- Lifts one corner of a small indoor quadcopter, turning anticlockwise as seen from above.
- Lift: 12.3 g in a hover, 22 g at about 24,000 rpm. Top speed is 30,000 rpm.
- Motor: 1.0 mN m continuous. The plain 1 mm shaft stands 5 mm above the can's face, which is the datum. A 2.4 mm nose rises 0.5 mm round it.
- Below: a guard's collar covers the can's rim up to 0.8 mm above the datum.
- Around: the guard's rim, 31.3 mm inside radius, from 0 to 3.6 mm above the datum.
- Students push it on and pull it off with their fingers. Above 25 N the motor could come out of its mount.
- It will touch furniture now and then.
- Yearly need: 20,000.

Occasional knocks favour a tough plastic over a stiff one, so it is PA6, moulded in one piece.

The diameter is 55 mm, which leaves 3.8 mm to the guard. A larger disc would save hover power, but at equal lift torque grows with diameter, and the motor has none to spare. The blades are 7 mm wide at mid-span. They twist from about 34° near the hub to 13° at the tip, because the tip moves fastest. Measured upright, thickness falls from 1.15 to 0.6 mm, which is 0.96 to 0.59 mm square to the blade, no thinner than nylon fills. At 30,000 rpm the pull is ½ x 1140 x 86² = 4.2 MPa in an even blade, and about 5 MPa at this narrower root.

The hub is 3.8 mm across and 5.1 mm tall. Its blind bore is 4 mm deep, so the shaft's end stops it 1 mm above the can, clear of nose and collar. Three flats on 0.97 mm grip the shaft inside a 1.2 mm bore, for an expected 13 to 25 N. On top, a ring-shaped recess surrounds the 1 mm pip at the gate.

CAD program (CadQuery, mm):

```python
"""Propeller CCW. z = 0 is the hub's underside, 1 mm above the datum, the can's face."""

import math
import cadquery as cq

SHAFT_D = 1
SHAFT_OUT = 5
SHAFT_CHAMFER = 0.1
BORE_ROOM = 0.2  # on the diameter
HUB_TIGHT = 0.03
LEAD_IN_ANGLE = 30
PROP_D = 55
HUB_D, HUB_H, HUB_EDGE_R, HUB_DRAFT = 3.8, 5.1, 0.35, 1
HUB_ABOVE_CAN = 1
HUB_LEAD_IN = 0.2
GATE_RECESS_D, GATE_RECESS, GATE_PIP_D = 2.3, 0.35, 1
BLADE_Z = 2.2
BLADE_ROWS = (  # radius, width from above, rise from trailing to leading edge, upright thickness
    (0.9, 2.9, 2.3, 1.2), (3, 3.6, 2.4, 1.15), (6, 5.1, 2.4, 1.0), (10, 6.4, 2.3, 0.9), (14, 7.0, 2.1, 0.85), (18, 6.8, 1.8, 0.8),
    (21.5, 5.9, 1.5, 0.8), (24, 4.8, 1.15, 0.75), (25.8, 3.5, 0.8, 0.75), (26.9, 2.2, 0.5, 0.7), (PROP_D / 2, 0.9, 0.2, 0.6))
BLADE_CAMBER = 0.04  # of the width


def tan(degrees):
    return math.tan(math.radians(degrees))


def gripping_bore(shaft_d, tight, lead_in, mouth_z, depth, end_r):
    """The room for a pressed-in shaft: a blind bore with three flats, and a cone at its mouth."""
    grip, mouth = (shaft_d - tight) / 2, (shaft_d + BORE_ROOM) / 2 + lead_in
    plane = cq.Workplane("XY", origin=(0, 0, mouth_z))
    flats = plane.polygon(3, 4 * grip).extrude(depth)
    bore = plane.circle((shaft_d + BORE_ROOM) / 2).extrude(depth).intersect(flats)
    bore = bore.faces(">Z").edges().fillet(end_r)
    cone = cq.Solid.makeCone(mouth, grip - lead_in, (mouth - grip + lead_in) / tan(LEAD_IN_ANGLE), pnt=cq.Vector(0, 0, mouth_z))
    return bore.union(cq.Workplane(obj=cone))


def blade_section(radius, width, rise, thickness):
    """A cambered aerofoil across the blade, thickest toward its leading edge at +y."""
    points = []
    for step in range(16):
        along, up = math.sin(step * math.pi / 8), math.cos(step * math.pi / 8)
        camber = BLADE_CAMBER * width * (1 - along**2)
        points.append(cq.Vector(radius, along * width / 2, BLADE_Z + along * rise / 2 + camber + up * (1 + 0.15 * along) * thickness / 2))
    return cq.Wire.assembleEdges([cq.Edge.makeSpline(points, periodic=True, parameters=list(range(17)))])


def make_propeller_ccw():
    sections = [blade_section(*row) for row in BLADE_ROWS]
    bore = gripping_bore(SHAFT_D, HUB_TIGHT, HUB_LEAD_IN, 0, SHAFT_OUT - HUB_ABOVE_CAN, SHAFT_CHAMFER)
    shoulder = (HUB_D / 2 - (HUB_H - BLADE_Z) * tan(HUB_DRAFT), HUB_H)
    hub = (
        cq.Workplane("XZ")
        .polyline([(0, 0), (HUB_D / 2 - BLADE_Z * tan(HUB_DRAFT), 0), (HUB_D / 2, BLADE_Z), shoulder, (0, HUB_H)])
        .close()
        .revolve(360, (0, 0, 0), (0, 1, 0))
        .faces(">Z").edges().fillet(HUB_EDGE_R)
    )
    blade = cq.Workplane(obj=cq.Solid.makeLoft(sections))
    # the recess round the gate
    recess = (
        cq.Workplane("XZ")
        .polyline([(GATE_PIP_D / 2, HUB_H), (GATE_PIP_D / 2 + 0.1, HUB_H - GATE_RECESS), (GATE_RECESS_D / 2 - 0.1, HUB_H - GATE_RECESS), (GATE_RECESS_D / 2, HUB_H)])
        .close()
        .revolve(360, (0, 0, 0), (0, 1, 0))
    )
    return hub.union(blade).union(blade.rotate((0, 0, 0), (0, 0, 1), 180)).cut(bore).cut(recess)


result = make_propeller_ccw()
```
